An operator's box hangs from the end of a vertical steel tube, 70 mm outside with a 5 mm wall, which reaches 45 mm into it through an 86 mm hole. This part joins the tube to the box's lid, a steel plate 370 × 120 mm and 8 mm thick. The box weighs about 15 kg, and someone may push its lower edge, 430 mm down, with 200 N across the narrow side. It must come off for transport with the cables left in the tube. Splashes reach it; 60 are needed a year.

A push of 200 N at 430 mm gives 86 N m across the lid's narrow side, so the screws should stand well apart. The flange is 150 × 100 mm, with four M8 screws at ±60 and ±35 mm. Tipping about its edge loads the far pair with about 500 N each, which is little for M8.

It is laser-cut from 8 mm S235 and welded to the tube. The 70.4 mm hole lets the tube pass through, so it can be welded all round and still reach into the box. About 15 mm of plate remains between hole and long edge. The flange covers the lid's 86 mm hole completely, but by only 7 mm at the long edges, and bare plate on plate does not keep splashes out: water creeps through the joint and down the screw threads into the box. A bead of non-hardening sealant therefore goes under the flange, round the hole and round each screw, and a ring of it under each screw head, where water would otherwise run down the 9 mm hole to the thread. All of it is renewed whenever the box has been off.

The screw holes are 9 mm, plain, because the lid carries the threads. Corners are rounded to 10 mm at head height.

The part in build123d (millimetres):

```python
"""Arm flange."""

import itertools
from build123d import *

X, Y, Z = Vector(1, 0, 0), Vector(0, 1, 0), Vector(0, 0, 1)


def both(size, middle=0):
    return middle - size, middle + size


def grid(*axes):
    return list(itertools.product(*(a if isinstance(a, tuple) else (a,) for a in axes)))


CLEAR = {3: 3.4, 4: 4.5, 5: 5.5, 6: 6.6, 8: 9, 10: 11, 12: 13.5, 16: 17.5}
ARM_D = 70
COLLAR_T = 8
BOX_FLANGE, BOX_FLANGE_SCREWS = (150, 100), grid(both(60), both(35))
DOWN = (Align.CENTER, Align.CENTER, Align.MAX)


def on(origin, normal=Z, across=None):
    """A place whose z is the normal and whose x lies across."""
    return Plane(Vector(origin), x_dir=(Y if abs(normal.X) > 0.5 else X) if across is None else across, z_dir=normal).location


def at_z(points, z):
    return [(x, y, z) for x, y in points]


def holes(points, d, depth, normal=Z):
    with Locations(*[on(p, normal) for p in points]):
        Cylinder(d / 2, depth, align=DOWN, mode=Mode.SUBTRACT)


def outline(corners, radius=0, plane=Plane.XY):
    turn = sum(a[0] * b[1] - a[1] * b[0] for a, b in zip(corners, corners[1:] + corners[:1]))
    with BuildSketch(plane) as sketch:
        Polygon(*(corners if turn > 0 else corners[::-1]), align=None)
        if radius:
            fillet(sketch.vertices(), radius)
    return sketch.sketch


def oblong(xs, ys, radius=0, plane=Plane.XY):
    return outline([(xs[0], ys[0]), (xs[1], ys[0]), (xs[1], ys[1]), (xs[0], ys[1])], radius, plane)


def blank(w, h, radius=0):
    return oblong(both(w / 2), both(h / 2), radius)


# Fitted with non-hardening sealant: under the flange round the hole and each screw, and under the screw heads
with BuildPart() as flange:
    extrude(blank(*BOX_FLANGE, 10), COLLAR_T)
    holes([(0, 0, COLLAR_T)], ARM_D + 0.4, COLLAR_T)
    holes(at_z(BOX_FLANGE_SCREWS, COLLAR_T), CLEAR[8], COLLAR_T)

result = flange.part
```
